Datum: the fixed face of a gimbal's pan motor, z up its axis. Your part fits over the motor and carries the arm above.

The rotor is 30 mm in diameter. Its top, at z = 12, has three M2 threads on a 12 mm circle and wires through the middle. The handle ends at z = -1. The arm is a channel open downward, 15 mm wide and 4.4 mm deep, with its mouth at z = 9.6. It starts 19.6 mm from the axis, runs out level, then bends up 55° on a 12 mm radius, the corner being 34.6 mm out. Its roof has two holes for 2 mm screws, 23.5 mm out and 8.8 mm apart. The wires go on inside it, and a 1.5 mm cover shuts its mouth from 27.6 mm out.

A 39 mm snap cap closes the top at z = 15.8, on four ledges 6 mm down. A storage slider, 4 mm wide, needs a slot at the rim that clicks at two places 2 mm apart. Seen from above, the slot lies a quarter turn anticlockwise from the arm.

It carries about 0.5 kg, centred near the axis. 50,000 a year.

The housing must be stiff and light, so it is moulded in 30 % glass-filled nylon: a 39 mm cup over the motor with a tongue for the arm.

The cup's wall is 1.8 mm. Its web, which takes the three rotor screws, is thickened to 2.4 mm because everything above hangs on it. The rim stops 0.5 mm above the handle.

The tongue is 14.8 mm wide and 4.4 mm deep, and fills the arm's channel. It follows the bend and ends 2 mm past it, so the arm is held in two directions and can't just pull off. Two pilot holes take the screws through the arm's roof. At the cup the load is 4.9 N × 19.5 mm = 96 N·mm, under 3 MPa, which leaves plenty for knocks. A heel 8 mm long backs the root from below.

A groove in the tongue and a 2.4 mm drilled hole lead the wires from cup to arm. Four ledges take the cap, and the slider's slot has two shallow grooves for its clicks.

CAD program (CadQuery, mm):

```python
"""Pan housing."""

from math import radians, tan
import cadquery as cq

DRAFT = 1
MOTOR_L = 12
ROTOR_PCD = 12
CUP_R = 19.5
CUP_WALL = 1.8
ROTOR_END = 15.8
PAN_Z = 156.5
PAN_RIM = -0.5
ROLL_SLOPE = 55
ROLL_OUT = 90.5
CENTRE_Y = -13
CENTRE_Z = 263.5
PAN_HEEL = 8
CATCH_R = 16.8
CATCH = 0.45
CATCH_W = 4
CATCH_L = 6
HOOK_T = 1.1
CATCH_TURN = 30
LOCK_W = 4
LOCK_L = 5.4
LOCK_TRAVEL = 2
LOCK_NUB = 3
LOCK_RIDGE = ((CUP_R, 0.5), (CUP_R - 0.35, 0), (CUP_R, -0.5))
ARM_W = 19
ARM_T = 6.8
CHANNEL = 4.4
COVER_T = 1.5
ARM_BEND = 12
CUP_IN = CUP_R - CUP_WALL
ROLL_ON_PAN = (
    cq.Location((0, CENTRE_Y, CENTRE_Z - PAN_Z))
    * cq.Location((0, 0, 0), (1, 0, 0), ROLL_SLOPE)
    * cq.Location((0, 0, -ROLL_OUT))
)


def on(place, x=0, y=0, z=0):
    return (place * cq.Location((x, y, z))).toTuple()[0]


def turn(*corners, arc=360, about=0):
    """Revolves (radius, z) corners; a shorter arc is centred on the direction about."""
    body = cq.Workplane("XZ").polyline(corners).close().revolve(arc, (0, 0, 0), (0, 1, 0))
    return body if arc == 360 else body.rotate((0, 0, 0), (0, 0, 1), about - arc / 2)


def bolt_holes(z, d, depth):
    return (
        cq.Workplane("XY", origin=(0, 0, z))
        .polarArray(ROTOR_PCD / 2, 60, 360, 3)
        .circle(d / 2)
        .extrude(depth)
    )


def cup_room(mouth, floor):
    return turn((0, mouth), (CUP_IN, mouth), (CUP_IN - abs(mouth - floor) * tan(radians(DRAFT)), floor), (0, floor))


def lock_track(cup, rim):
    """The slot of an axis lock in a rotor's housing, and a groove for the lock's ridge at each end of its travel."""
    cup = cup.cut(cq.Workplane("XY", origin=(-CUP_R, 0, rim)).rect(6, LOCK_W).extrude(LOCK_L))
    for z in (LOCK_NUB, LOCK_NUB - LOCK_TRAVEL):
        cup = cup.cut(turn(*LOCK_RIDGE, arc=23, about=180).translate((0, 0, rim + z)))
    return cup


def cap_catches(body):
    """Ledges on the wall for a cap's hooks, which pass through windows in the web."""
    face = [(CATCH_R + 0.03, -CATCH_L), (CATCH_R + 0.03, -CATCH_L / 2), (CATCH_R + 0.07, 0)]
    plane = cq.Workplane("XZ", origin=(0, 0, ROTOR_END))
    width = CATCH_W + 0.6
    ledge = (
        plane.polyline(face + [(CUP_IN + 0.2, 0), (CUP_IN + 0.2, -CATCH_L)])
        .close()
        .extrude(width / 2, both=True)
    )
    inner = CATCH_R - HOOK_T - CATCH
    window = (
        cq.Workplane("XZ", origin=(0, 0, ROTOR_END))
        .polyline(face + [(inner, 0), (inner, -CATCH_L)])
        .close()
        .extrude(width / 2, both=True)
    )
    angles = [CATCH_TURN + a for a in (0, 90, 180, 270)]
    for angle in angles:
        body = body.union(ledge.rotate((0, 0, 0), (0, 0, 1), angle))
    for angle in angles:
        body = body.cut(window.rotate((0, 0, 0), (0, 0, 1), angle))
    return body


def rotor_cup(rim, belly, top):
    cup = (
        turn((0, rim), (CUP_R - 0.12, rim), (CUP_R, belly), (CUP_R - 0.12, top), (0, top))
        .cut(cup_room(rim, MOTOR_L))
        .cut(cup_room(top, MOTOR_L + CUP_WALL))
    )
    # Holes in the web for the wires and the motor's three screws
    cup = cup.cut(cq.Workplane("XY", origin=(0, 0, MOTOR_L)).circle(2.5).extrude(CUP_WALL))
    cup = cup.cut(bolt_holes(MOTOR_L, 2.3, CUP_WALL))
    return lock_track(cup, rim)


PAN_KNEE = on(ROLL_ON_PAN, 0, -52.5, -4.4)
PAN_BED = PAN_KNEE[2]
PAN_WIRE = (0, CUP_R + PAN_HEEL, PAN_BED + 1.2)
PAN_START = 9


def tongue_path():
    """The line along which the tongue and the arm's cover meet."""
    setback = ARM_BEND * tan(radians(ROLL_SLOPE) / 2)
    root = PAN_KNEE[1] - PAN_START - setback
    bend = ARM_BEND * radians(ROLL_SLOPE)
    arm = 52.5 - 14 - setback
    tip = 0.52 * (root + bend + arm) - root - bend  # the tongue takes 0.52 of the arm's length
    bend_end = on(ROLL_ON_PAN, 0, -52.5 + setback, -4.4)
    end = on(ROLL_ON_PAN, 0, -52.5 + setback + tip, -4.4)
    return (
        cq.Workplane("YZ")
        .moveTo(PAN_START, PAN_BED)
        .lineTo(PAN_KNEE[1] - setback, PAN_BED)
        .tangentArcPoint((bend_end[1], bend_end[2]), relative=False)
        .lineTo(end[1], end[2])
        .wire()
    )


def along(path, *corners):
    """Sweeps a section, given by its (across, depth) corners."""
    return (
        cq.Workplane("XZ", origin=(0, PAN_START, PAN_BED))
        .polyline(corners)
        .close()
        .sweep(path, transition="transformed")
    )


def clearance(gap):
    """The space within gap of the motor's housing."""
    return cq.Workplane("XY", origin=(0, 0, -20)).circle(CUP_R + gap).extrude(40)


def pan_moulding():
    """Its bent tongue is screwed and bonded in the pan arm's channel; a heel backs the tongue's root, and the cover shuts in the rest."""
    path, deck = tongue_path(), MOTOR_L + CUP_WALL  # the arm is a piece of its own: its far end has a second motor cup, 55 degrees from this one, and no mould draws both
    groove = along(path, (-1.4, 0), (1.4, 0), (1.25, 2.5), (-1.25, 2.5)).cut(clearance(PAN_HEEL))
    heel = (
        cq.Workplane("XZ", origin=(0, PAN_START, PAN_BED - COVER_T / 2))
        .rect(ARM_W, COVER_T)
        .extrude(-20)
        .edges("|Y and <Z")
        .fillet(1)
        .intersect(cq.Workplane("XY").circle(CUP_R + PAN_HEEL).extrude(ROTOR_END))
    )
    root, crest = ARM_W / 2 - 2.1, ARM_W / 2 - 2.3
    tongue = along(path, (root, 0), (crest, CHANNEL), (-crest, CHANNEL), (-root, 0))
    housing = (
        heel.union(tongue)
        .cut(groove)
        .cut(clearance(-0.5))
        .union(rotor_cup(PAN_RIM, PAN_BED, ROTOR_END))
        .union(turn((3, deck), (CUP_IN + 0.2, deck), (CUP_IN + 0.2, deck + 0.6), (3.6, deck + 0.6)))  # a thicker web carries everything above
    )
    housing = cap_catches(housing).cut(bolt_holes(deck, 4.6, 1))
    tongue_screws = (
        cq.Workplane("XY", origin=(0, CUP_R + PAN_HEEL / 2, PAN_BED + ARM_T - 0.25))
        .pushPoints([(-4.4, 0), (4.4, 0)])
        .circle(0.8)
        .extrude(-7)
    )
    return housing.cut(tongue_screws).cut(
        turn((14.3, MOTOR_L), (17.3, MOTOR_L), (17.3, ROTOR_END), (14.3, ROTOR_END), arc=16, about=90)
    )


result = pan_moulding().cut(cq.Workplane("XZ", origin=PAN_WIRE).circle(1.2).extrude(PAN_HEEL + 4))
```
